We need the black outer cover for the wrist half of a forearm prosthesis. It lies on a painted shell made to one wearer. Distances are from the shell's wrist end. The shell measures 49 x 49 mm there, 56 x 56.5 at 49 mm, 62 x 61 at 89 mm, 72 x 67 at 135 mm and 79 x 71.5 at 169 mm, smoothly curved between.

A bright ring, 53 mm across, is fitted against the wrist end afterwards, and the cover should end flush with it. On top, a battery lid from 26 to 118 mm must lift off without disturbing the cover, with some of the shell showing round it. On the thumb's side, a rounded port plate recess, 29 x 13 mm, is centred at 29 mm and 10 mm below the axis; keep it open. Underneath, another panel begins at about 70 mm. The shell has one M2 insert on its crest at 149 mm. Expect rain, sweat and knocks. 200 a year, each one different.

Every wearer's shell is different and doubly curved, so a mould is out. I print the cover in PA12 powder from the shell's own surface, then smooth it and paint it black.

The shell narrows toward the wrist, so the cover can be a closed sleeve there and slide on from the front. It gets 0.3 mm clearance all round for that. Its outside stands 1.9 mm off the shell, which leaves a 1.6 mm wall and brings the front edge to 26.4 mm radius, flush with the 53 mm ring.

The ring then traps the sleeve, so a single countersunk M2 screw at the rear is enough. Under its head a small seat fills the clearance, so tightening doesn't bend the wall.

The top is cut out well beyond the lid, so a band of shell shows. The port opening is 0.3 mm larger than the recess all round. The curved outer edges are rounded by 1.1 mm, so that sleeves don't catch.

CAD program (build123d, mm):

```python
"""Forearm cover.

The shell's wrist end lies at x = -23, and the forearm runs from there toward -X. Z points up, and the thumb's side is -Y.
"""

import math
from bisect import bisect
from functools import cache
from itertools import accumulate
from build123d import *

X, Y, Z = Vector(1, 0, 0), Vector(0, 1, 0), Vector(0, 0, 1)
SOCKET_ROWS = ((-256, -38, 38, -76, 20, 2.6, -30), (-240, -38, 38, -70, 27, 2.6, -26), (-228, -38.5, 38.5, -54, 34, 2.5, -14),
               (-214, -39.5, 39.5, -42, 36.5, 2.3, -4), (-192, -39.5, 39.5, -36, 35.5, 2.2, 0), (-158, -36, 36, -33.5, 33.5, 2.1, 0),
               (-112, -31, 31, -30.5, 30.5, 2, 0), (-72, -28, 28, -28, 28.5, 2, 0), (-45, -26.5, 26.5, -26.5, 27, 2, 0), (-23, -24.5, 24.5, -24.5, 24.5, 2, 0))
PANEL_GAP = 0.05
SLEEVE_GAP = 0.3
PANEL_RISE = 1.9
PANEL_BLEND = 0.6
COVER_EDGE = ((-82, -36), (-88, -27.5), (-102, -23), (-121, -17), (-140, -8), (-160, 3), (-176.5, 15), (-186, 27), (-188, 42))
RING_EDGE = ((-38.5, 42), (-39, 27), (-42.5, 15), (-51.5, 4), (-66, -2), (-84, -4), (-104, -2), (-125, 5), (-144, 16), (-154, 27), (-156, 42))
PORT_X = -60
SWITCH_X = -44
PORT_Z = -10
PORT_WELL = 13
COVER_SCREWS = (-172,)
PORT_SCREW_X = (PORT_X + SWITCH_X) / 2
COLLAR_L = 19
RING_W = 4
RING_BACK = -COLLAR_L - RING_W


def flowing(curve, *corners):
    """A face inside a smooth curve, closed through straight corners."""
    ends = [curve[-1], *corners, curve[0]]
    return Face(Wire([Edge.make_spline([Vector(p) for p in curve]), *(Edge.make_line(a, b) for a, b in zip(ends, ends[1:]))]))


def across(face, y0=-60, y1=60):
    """A side outline (x, z), drawn out across the arm."""
    return Solid.extrude(Plane.XZ.offset(-y0) * face, Y * (y1 - y0))


def rod(at, along, d, length):
    return Solid.make_cylinder(d / 2, length, Plane(at, z_dir=along))


def cone(at, along, d0, d1, length):
    return Solid.make_cone(d0 / 2, d1 / 2, length, Plane(at, z_dir=along))


def section(x, y0, y1, z0, z1, n, mid, slope, side):
    """The outline across X at x: y0 to y1 wide at height mid, z0 to z1 high. n: 2 an ellipse, 3 full, 6 nearly square; (above, below) if they differ. Both halves lean in from mid by slope, the draft."""
    y, half, edges = (y0 + y1) / 2, (y1 - y0) / 2, []
    for high, power in zip((z1 - mid, z0 - mid), n if isinstance(n, tuple) else (n, n)):
        if abs(high) < 1e-6:
            edges.append(Edge.make_line((x, y1, mid), (x, y0, mid)))
            continue
        lean = min(slope * abs(high), 0.6 * half)
        turns = [k * math.pi / 400 for k in range(401)]
        rise = [abs(math.sin(t)) ** (2 / power) if 0 < k < 400 else 0 for k, t in enumerate(turns)]
        fine = [Vector(x, y + (half - lean * r) * math.copysign(abs(math.cos(t)) ** (2 / power), math.cos(t)), mid + high * r) for t, r in zip(turns, rise)]
        run = [0, *accumulate((b - a).length for a, b in zip(fine, fine[1:]))]
        spots = [(bisect(run, s := run[-1] * k / 12) - 1, s) for k in range(1, 12)]
        points = [fine[0], *(fine[i] + (fine[i + 1] - fine[i]) * ((s - run[i]) / (run[i + 1] - run[i])) for i, s in spots), fine[-1]]
        ways = [Vector(0, -lean, way * high).normalized() * (run[-1] / 12) for way in (1, -1)]
        edges.append(Edge.make_spline(points, ways, parameters=list(range(13)), scale=False))
    return Wire([edges[side < 0], Edge.make_line((x, y0, mid), (x, y1, mid))] if side else edges)


def rounded(s, depth, how):
    """Rows that close the end s over depth: a "dome", a barrel about "y" or "z" (which narrows at its tip, for draft), or "flat" with an edge of that radius."""
    x, y0, y1, z0, z1, n, mid = s
    y, out = (y0 + y1) / 2, []
    for f in (0.12, 0.2, 0.3, 0.4, 0.5, 0.6, 0.7, 0.8, 0.87, 0.93, 0.97, 0.99, 1):
        fy, fz = {"dome": (f, f), "y": (1, f), "z": (f, 1 - (1 - f) ** 4 * 1.3), "flat": (1, 1)}[how]
        edge = abs(depth) * (1 - f) * (how == "flat")
        out.append((x + depth * (1 - math.sqrt(1 - f * f)), y + (y0 - y) * fy + edge, y + (y1 - y) * fy - edge, mid + (z0 - mid) * fz + edge, mid + (z1 - mid) * fz - edge, n, mid))
    return out


def even(rows):
    """Rows at even steps, on curves that pass through the given ones and never overshoot them: a loft through uneven sections bulges."""
    flat = [(*r[:5], *(r[5] if isinstance(r[5], tuple) else (r[5], r[5])), r[6]) for r in rows]
    steps = [math.hypot(b[0] - a[0], max(abs(v - u) for u, v in zip(a[1:5], b[1:5]))) for a, b in zip(flat, flat[1:])]
    rates = [[(v - u) / h for u, v in zip(a, b)] for a, b, h in zip(flat, flat[1:], steps)]
    slopes = [rates[0], *([2 * p * q / (p + q) if p * q > 0 else 0 for p, q in zip(a, b)] for a, b in zip(rates, rates[1:])), rates[-1]]
    out, count = [], min(max(round(sum(steps) / 15), 20), 40)
    for i in range(count):
        s, k = i * sum(steps) / (count - 1), 0
        while k < len(steps) - 1 and s > steps[k]:
            s, k = s - steps[k], k + 1
        t, h = s / steps[k], steps[k]
        r = [(1 + 2 * t) * (1 - t) ** 2 * a + t * (1 - t) ** 2 * h * p + t * t * (3 - 2 * t) * b + t * t * (t - 1) * h * q for a, b, p, q in zip(flat[k], flat[k + 1], slopes[k], slopes[k + 1])]
        out.append((*r[:5], (r[5], r[6]), r[7]))
    return out


def laid(rows, wall, start, end, past):
    rows = [(*r[:5], r[5] if len(r) > 5 else 2.5, r[6] if len(r) > 6 else (r[3] + r[4]) / 2) for r in rows]
    if wall:
        slope = lambda k, i: (rows[min(k + 1, len(rows) - 1)][i] - rows[max(k - 1, 0)][i]) / (rows[min(k + 1, len(rows) - 1)][0] - rows[max(k - 1, 0)][0])
        rows = [(r[0], *(r[i] + wall * math.hypot(1, slope(k, i)) * (1 if i % 2 else -1) for i in range(1, 5)), *r[5:]) for k, r in enumerate(rows)]
    for way, how in ((1, start), (-1, end)):
        first, rest = (rows[0], rows[1:]) if way > 0 else (rows[-1], rows[-2::-1])
        first = (first[0] + way * (wall if how else -past * bool(wall)), *first[1:])
        rows = ((rounded(first, way * max(how[0] - wall, 1), how[1]) if how else [first]) + rest)[::way]
    return even(rows)


def body(rows, wall=0.0, start=None, end=None, side=0, past=1.0, draft=1.5, at=Plane.XY):
    """A smooth solid along X through rows (x, y0, y1, z0, z1, n, mid); n and mid may be left off; mid = z0 (a flat bottom) is for solid bodies with square or dome ends only.
    start, end: (depth, "dome", "y", "z" or "flat") closes that end inside the first or last x, round or with an edge radius, and the next row lies further in than depth; None cuts it square and leaves it open.
    With wall: the room inside, which runs past an open end. side: 1 or -1 gives only what lies above or below mid; a room then reaches 1 past it, so that a half shell is the one less the other. at: where X, Y and Z lie."""
    rows = [(*r[:6], r[6] - side * bool(wall)) for r in laid(rows, wall, start, end, past)]
    near = [(rows[max(k - 1, 0)], rows[min(k + 1, len(rows) - 1)]) for k in range(len(rows))]
    steep = [min(math.hypot(1, max(abs(b[1] - a[1]), abs(b[2] - a[2])) / (b[0] - a[0])), 4) for a, b in near]
    return Solid.make_loft([at * section(*r, math.tan(math.radians(draft)) * s, side) for r, s in zip(rows, steep)])


@cache
def skin(rows, wall=0.0, start=None, end=None):
    """The body through the rows; a negative wall lies outside it."""
    return body(rows, wall, start, end, past=1 + abs(wall) / 2 + (wall > -0.2), draft=0)


def socket_face(x, side):
    """Height of the socket shell's crest (side 1) or keel (side -1) at x."""
    rows = laid(SOCKET_ROWS, 0, None, None, 0)
    k, i = bisect([r[0] for r in rows], x), 4 if side > 0 else 3
    return rows[k - 1][i] + (rows[k][i] - rows[k - 1][i]) * (x - rows[k - 1][0]) / (rows[k][0] - rows[k - 1][0])


def panel_screw_places(xs, side):
    """The top of each countersunk head, with Z pointing out of the socket."""
    return [Plane((x, 0, socket_face(x, side) + side * (PANEL_RISE - 0.2)), x_dir=X, z_dir=Z * side).location for x in xs]


def countersink(places):
    for place in places:
        add([place * rod((0, 0, 0), Z, 4.5, 4), place * cone((0, 0, 0), -Z, 4.5, 2, 1.25), place * rod((0, 0, 0), -Z, 2.4, 4)], mode=Mode.SUBTRACT)


def port_outline(grow):
    with BuildSketch() as sketch:
        with Locations((PORT_SCREW_X, PORT_Z)):
            SlotCenterToCenter(SWITCH_X - PORT_X, PORT_WELL + 2 * grow)
    return sketch.face()


def panel(outline, rise, gap=PANEL_GAP):
    """A raised panel within a side outline, with its edge blended, in the part that is being built."""
    solid = (skin(SOCKET_ROWS, -rise) & across(outline)).solid()
    add(solid.fillet(PANEL_BLEND * rise, [edge for face in solid.faces().filter_by(GeomType.EXTRUSION) for edge in face.edges()]))
    add(skin(SOCKET_ROWS, -gap), mode=Mode.SUBTRACT)


@cache
def make_forearm_cover():
    front = RING_BACK - 0.2
    with BuildPart() as cover:
        panel(flowing(COVER_EDGE, (front, 42), (front, -36)) - flowing(RING_EDGE), PANEL_RISE, SLEEVE_GAP)
        add([place * rod((0, 0, -0.8), -Z, 7, 2) - skin(SOCKET_ROWS, -PANEL_GAP) for place in panel_screw_places(COVER_SCREWS, 1)])  # the screw's seat
        add(across(port_outline(0.3), -40, 0), mode=Mode.SUBTRACT)
        countersink(panel_screw_places(COVER_SCREWS, 1))
    return cover.part


result = make_forearm_cover()
```
